We have to seal the bolted cover of an outdoor transformer tank against hot mineral oil, -25 to 100 °C, at up to 0.6 bar.

Everything is measured from the middle of the opening. The tank's walls have their inner faces at x = ±392 and at y = -740 and +742. Their top edges are flush with a flat steel rim that runs outward from them. On the rim lie steel strips 6 mm high, with their inner edges at x = ±419.5 and y = ±771.5. The cover is a flat plate, and its bolts pull it down onto these strips. All the bolts pass through the strips.

The seal must not hang into the tank before it is squeezed. One per transformer, 200 transformers a year.

The strips fix the squeezed height at 6 mm. I start from 8 mm sheet, which gives 25% of squeeze. NBR stands the hot mineral oil.

The seal is a frame 22 wide, 788 x 1,488 inside and 832 x 1,532 outside. It begins 2 mm outside the long walls' inner faces, so it lies on steel all the way round. Rubber keeps its volume: 22 x 8 needs about 29 mm of width at 6 high. On the long sides it has 3.5 mm to spread before it meets the strips, and the rest bulges slightly inward.

It is one piece, since a joint in a corner would be the first place to leak. The outer corners are R22 and the inner ones R4. The bolts lie outside it, so it has no holes.

I have it cut from sheet by water jet. A laser would char the edges of NBR this thick and give off poisonous fumes. A steel-rule die 1.5 m long isn't worth making for 200 a year.

CAD program (OpenSCAD, mm):

```openscad
// Cover gasket.

$fn = 96;

TANK_W = 800;
TANK_L = 1500;

// it begins on the walls' edges, and spreads as far as its stops
COVER_GASKET_T = 8;
COVER_GASKET_W = 22;
COVER_GASKET_IN = 6;

inside = [TANK_W - 2 * COVER_GASKET_IN, TANK_L - 2 * COVER_GASKET_IN];
inside_r = 4;

module rounded_rectangle(size, r) {
    offset(r = r)
        square([size[0] - 2 * r, size[1] - 2 * r], center = true);
}

linear_extrude(height = COVER_GASKET_T)
    difference() {
        rounded_rectangle([for (v = inside) v + 2 * COVER_GASKET_W], COVER_GASKET_W);
        rounded_rectangle(inside, inside_r);
    }
```
